Job: keep a ball bearing in its housing inside a robot's wheel hub. The bearing is 47 mm outside and its outer ring turns with the housing. In a skid the wheel pushes up to 1000 N along the axle.

Measure from the bearing's face, which is flush with a flat housing face at least 150 mm across:
- three M4 threads in the housing on a 59 mm circle; the screw heads are 2.2 mm high;
- a stationary hub, 42 mm in diameter, ends 2 mm from the bearing's face;
- on the other side of the wheel, where the same piece is used, a stationary brake plate of 120 mm stands 5.6 mm away.

The hub is sealed, but brake dust and some damp get in. Two per wheel, four wheels, ten robots: 80 a year.

Only a thin ring fits here. At 2 mm thick, with a 2.2 mm screw head on it, it stays 1.4 mm off the brake plate.

The bore is 43.5 mm. It overlaps the bearing's outer ring by 1.75 mm all round, and leaves 0.75 mm radially to the fixed hub. A smaller bore soon meets that hub; a larger one loses its hold on the bearing.

Stainless 304 needs no coat that could flake into the bearing. With 1000 N on the lip, about 7 mm inside the screw circle, the moment is 7 N m. Spread over some 60 mm of ring at the three screws that gives about 175 MPa, below the steel's yield of 205.

The outside is 71 mm, which leaves 3.75 mm of metal beyond the 4.5 mm holes. The ring is laser cut and tumbled, so no burr touches the bearing.

The part in FreeCAD (millimetres):

```python
"""Bearing retainer."""

import math
import FreeCAD as App
import Part
from FreeCAD import Vector

CLEAR = {2.5: 2.9, 3: 3.4, 4: 4.5, 5: 5.5, 6: 6.6, 8: 9}
HUB = dict(retainer=2, retainer_bore=43.5, retainer_pcd=59)


def sin(degrees):
    return math.sin(math.radians(degrees))


def cos(degrees):
    return math.cos(math.radians(degrees))


def ring(r, count, z):
    """Places on a bolt circle: so many, half a step off the x axis."""
    angles = [(k + 0.5) * 360 / count for k in range(count)]
    return [Vector(r * cos(a), r * sin(a), z) for a in angles]


def disc(d, z0, z1):
    return Part.makeCylinder(d / 2, z1 - z0, Vector(0, 0, z0))


retainer = disc(HUB["retainer_pcd"] + 12, 0, HUB["retainer"])
retainer = retainer.cut(disc(HUB["retainer_bore"], 0, HUB["retainer"]))  # holds the bearing's outer ring, and runs clear of the stator's hub
for place in ring(HUB["retainer_pcd"] / 2, 3, 0):
    retainer = retainer.cut(Part.makeCylinder(CLEAR[4] / 2, HUB["retainer"], place))

result = retainer
Part.show(result)
```
